- Job: stiffen the middle of a 27 mm pine chair seat, which carries 1,500 N between two battens.
- Datum: middle of the face that touches the seat's underside; x sideways, y rearward, z up.
- Seat: flat, with its grain along x. It shrinks and swells along y, and takes this part with it.
- Two dowels, 10 by 40 mm, stand half in the seat at x = ±60, y = 0.
- Battens: their inner faces lie at x = ±106.7 at the datum level. They lean outward by 8° going down and converge by 9.5° each going rearward. They are of beech, 45 mm wide, and glued to the seat only from about y = 115 to 190; ahead of that it slides on them. The part must not bind on them as the seat moves.
- Space below is open, but sitters' feet and a mop pass under the chair.
- Dry indoor use, 35 to 60 per cent humidity.
- 200 a year.

This bar has to move with the seat, so I make it of the same wood, pine, with the grain the same way. Glued along its top and located by two dowels, it never fights the plank.

I stand it on edge, 42 mm high and 24 mm thick. Its own stiffness, 24 × 42³/12 = 148,000 mm⁴, equals that of a strip of the 27 mm seat 90 mm wide, and as a glued rib it does more.

The ends are sawn with compound mitres to follow the lean and the convergence of the battens, and stand 0.2 mm clear of them. At mid-thickness that makes the bar about 213 mm long on top and 225 mm below. From 60 down to 35 per cent humidity the wood loses some 4 per cent moisture, and shrinks about 0.3 per cent in width for each. That draws the bar 115 × 4 × 0.003 = 1.4 mm rearward, which takes 1.4 × sin 9.5° = 0.23 mm from the gap at each end; but the batten's inner face draws back too, by 22.5 × 4 × 0.003 = 0.27 mm, so the bar stays free. The dowel holes are 10.1 mm wide and 21 mm deep, which leaves 1 mm for glue under each dowel. A saw and a drilling jig make the whole piece.

CAD program (OpenSCAD, mm):

```openscad
// Cross piece. The origin is its middle, 21 mm below the datum on its top face.

$fn = 96;

RIGHT = 1;
LEFT = -1;
PLAY = 0.1;  // on a dowel hole's width; each end of the bar stands twice this clear
SEAT_T = 27;
BATTEN_X = 158;
BATTEN_Y = 26;
BATTEN_W = 45;
TOE = 9.5;  // they converge rearward, and lean with their legs
SPLAY = 8;
CROSS_Y = 195;
CROSS_H = 42;
CROSS_T = 24;
DOWEL_D = 10;
DOWEL_L = 40;
DOWEL_X = 60;
DOWEL_HOLE_D = DOWEL_D + PLAY;
DOWEL_HOLE_L = DOWEL_L / 2 + 1;
CROSS_IN_SEAT = [0, CROSS_Y, -SEAT_T - CROSS_H / 2];
eps = 0.01;

module groove_in_seat(side) {
    translate([side * BATTEN_X, BATTEN_Y, -SEAT_T])
        rotate([0, 0, side * TOE])
            children();
}

module batten_in_seat(side) {
    groove_in_seat(side)
        rotate([0, -side * SPLAY, 0])
            children();
}

// Just clear of a batten's inner face, in the cross piece's coordinates.
module cross_end(side) {
    translate(-CROSS_IN_SEAT)
        batten_in_seat(side)
            rotate([0, -side * 90, 0])
                translate([0, 0, BATTEN_W / 2 + 2 * PLAY])
                    children();
}

module waste() {
    translate([-2 * BATTEN_X, -2 * BATTEN_X, -BATTEN_X])
        cube([4 * BATTEN_X, 4 * BATTEN_X, BATTEN_X]);
}

module cross_piece() {
    difference() {
        cube([2 * BATTEN_X, CROSS_T, CROSS_H], center = true);

        for (side = [RIGHT, LEFT]) {
            translate([side * DOWEL_X, 0, CROSS_H / 2 - DOWEL_HOLE_L])
                cylinder(d = DOWEL_HOLE_D, h = DOWEL_HOLE_L + eps);
            cross_end(side) waste();
        }
    }
}

cross_piece();
```
